A café grinder's bean hopper needs a cover that keeps out steam and dust, comes off with one hand for refilling, and doesn't rattle or slide off when the machine runs. The hopper is a clear plastic moulding with a round rim 167.8 mm across the outside and 2.5 mm thick; below the rim its wall draws in by 0.4 mm in radius over 25 mm. Above the rim we have 80 mm to the shelf. It touches beans, is washed every day, and is made 10,000 times a year.

Two mouldings 168 mm across won't match closely enough to grip all round: one pair would jam and the next rattle. So the skirt has about 1 mm of clearance, and only four small ribs inside it touch the rim, each pressing by 0.1 mm. At the ribs the skirt can flex outward, which takes up the spread in size and keeps the pull light.

The lid is injection moulded in black ABS, with a top 2.3 mm thick and a skirt of about 2 mm, so it cools evenly. The skirt reaches 6.5 mm down, enough to keep it centred while lifting off in a short pull. The ribs taper toward its lower edge and lead the rim in.

A flat ledge inside rests on the rim. The top stands 8 mm above that, and its sides slope in from 174 to 157 mm across, which gives fingers an edge and lets water run off.

The model, in FreeCAD:

```python
"""Lid."""

import math

import FreeCAD as App
import Part
from FreeCAD import Vector

HOPPER_RADII = (70, 79.7, 83.5)  # foot, half height, rim
LID_R, LID_TOP_R, LID_SKIRT, LID_H, LID_T = 87, 78.5, 6.5, 8, 2.3
LID_RIBS, LID_GRIP = 4, 0.1  # inside the skirt, they press on the hopper's rim

ORIGIN, AXIS = Vector(0, 0, 0), Vector(0, 0, 1)

rim, t = HOPPER_RADII[2] + 0.4, LID_T

# half section as (radius, z, corner fillet)
profile = [
    (0, LID_H, 0), (LID_TOP_R, LID_H, 0), (LID_R - 0.15, 0.5, 0), (LID_R, -LID_SKIRT, 0),
    (rim + 1.1, -LID_SKIRT, 0), (rim + 0.95, 0, 0.6), (rim - 2, 0, 0), (rim - 2.1, 1.9, 1),
    (LID_TOP_R - 0.9, LID_H - t, 1), (0, LID_H - t, 0), (0, LID_H, 0),
]
points = [Vector(x, 0, z) for x, z, _ in profile]

edges = []
start = points[0]
for i in range(1, len(points)):
    corner, radius = points[i], profile[i][2]
    if radius:
        back = (points[i - 1] - corner).normalize()
        ahead = (points[i + 1] - corner).normalize()
        half = back.getAngle(ahead) / 2
        setback = radius / math.tan(half)
        arc_start = corner + back * setback
        arc_end = corner + ahead * setback
        arc_mid = corner + (back + ahead).normalize() * (radius / math.sin(half) - radius)
        edges.append(Part.LineSegment(start, arc_start).toShape())
        edges.append(Part.Arc(arc_start, arc_mid, arc_end).toShape())
        start = arc_end
    else:
        edges.append(Part.LineSegment(start, corner).toShape())
        start = corner

lid = Part.Face(Part.Wire(edges)).revolve(ORIGIN, AXIS, 360)
outer_edges = [
    e for e in lid.Edges
    if isinstance(e.Curve, Part.Circle)
    and min(abs(e.Curve.Radius - r) for r in (LID_TOP_R, LID_R - 0.15)) < 0.01
]
lid = lid.makeFillet(1.2, outer_edges)

rib_profile = Part.makePolygon([
    Vector(0, 0, 0), Vector(1.2, 0, 0), Vector(1.15, 0, -3),
    Vector(0.3, 0, 1 - LID_SKIRT), Vector(0, 0, 1 - LID_SKIRT), Vector(0, 0, 0),
])
rib = Part.Face(rib_profile).revolve(ORIGIN, AXIS, 360)
rib.translate(Vector(rim - LID_GRIP + 1.2, 0, 0))
ribs = [rib.rotated(ORIGIN, AXIS, 45 + i * 360 / LID_RIBS) for i in range(LID_RIBS)]

result = lid.multiFuse(ribs).removeSplitter()
Part.show(result)
```
